The switchgear of a rescue carrier sits behind a window in the hull's rear wall. This cover closes the window and carries the controls. Positions are x from the centreline and height above ground, in mm.

- Window: 310 x 210, centred at (0, 310).
- Ten M6 threaded bosses, with heads 3.2 proud of the wall: at x ±57 and ±171 on heights 189 and 431, and at x ±171 on height 310. A foam seal fills the gap between.
- The isolator's shaft points at (12, 290), and its handle needs a 22.3 hole there.
- Also to fit: a push button and a socket with M22 threads, a charge socket with M32, and two aerial sockets and a vent with M12. Their flanges are up to 42 across.
- Hands push and pull with 150 N. It comes off for fuse changes.
- Water jets, mud, knocks. 40 a year.

A flat plate on level bosses needs no folds, so this is one laser-cut piece of 3.04 mm 5052-H32, painted. All its holes come from the same cut.

It measures 366 x 266 mm and overlaps the window by 28 mm all round. That covers the seal and the bosses, which stand 16 mm outside the window. Ten 6.6 mm holes put the screws 114 to 121 mm apart. A 150 N push in the middle bends the plate by less than a millimetre.

Only the isolator's hole has a fixed place. I put the button and three of the sockets in a row at height 375, so their plugs sit side by side above the handle. The charge socket, with the thickest cable, goes low on one side at (-115, 265), and the vent low on the other at (130, 235).

Each hole is 0.3 mm over its thread, so a sealing washer under the flange covers the gap.

The part in CadQuery (millimetres):

```python
"""Rear panel."""

import cadquery as cq

SIDES = (-1, 1)
T3 = 3.04
CLEAR = {3: 3.4, 4: 4.5, 5: 5.5, 6: 6.6, 8: 9, 10: 11, 12: 13.5, 16: 17, 20: 21}
POLE_STUD = 42
BUSBAR_X = -30
ISOLATOR_AT = (BUSBAR_X + POLE_STUD, 290)
WINDOW_W, WINDOW_H, WINDOW_Z, PANEL_RIM, PANEL_LAND = 310, 210, 310, 28, 16  # a straight driver reaches every terminal through it
PANEL_SCREWS = [(k * (WINDOW_W / 2 + PANEL_LAND) / 3, WINDOW_Z + s * (WINDOW_H / 2 + PANEL_LAND)) for s in SIDES for k in (-3, -1, 1, 3)]
PANEL_SCREWS += [(s * (WINDOW_W / 2 + PANEL_LAND), WINDOW_Z) for s in SIDES]
PANEL_PARTS = {  # x, z and thread
    "Isolator handle": (*ISOLATOR_AT, 22), "Reset button": (-95, 375, 22), "Tail socket": (-40, 375, 22), "Charge socket": (-115, 265, 32),
    "Radio socket": (135, 375, 12), "Video socket": (95, 375, 12), "Vent": (130, 235, 12)}

UPRIGHT = cq.Workplane("XZ")  # sketches of x and z; its normal points forward


def panel_blank(hole):
    return (
        UPRIGHT.center(0, WINDOW_Z)
        .rect(WINDOW_W + 2 * PANEL_RIM, WINDOW_H + 2 * PANEL_RIM)
        .extrude(T3)
        .edges("|Y")
        .fillet(11)
        .copyWorkplane(UPRIGHT)
        .pushPoints(PANEL_SCREWS)
        .circle(hole / 2)
        .cutThruAll()
    )


panel = panel_blank(CLEAR[6])
for x, z, thread in PANEL_PARTS.values():
    panel = (
        panel.copyWorkplane(UPRIGHT)
        .pushPoints([(x, z)])
        .circle(thread / 2 + 0.15)  # 22.3 for the switches, IEC 60947-5-1
        .cutThruAll()
    )

result = panel
```
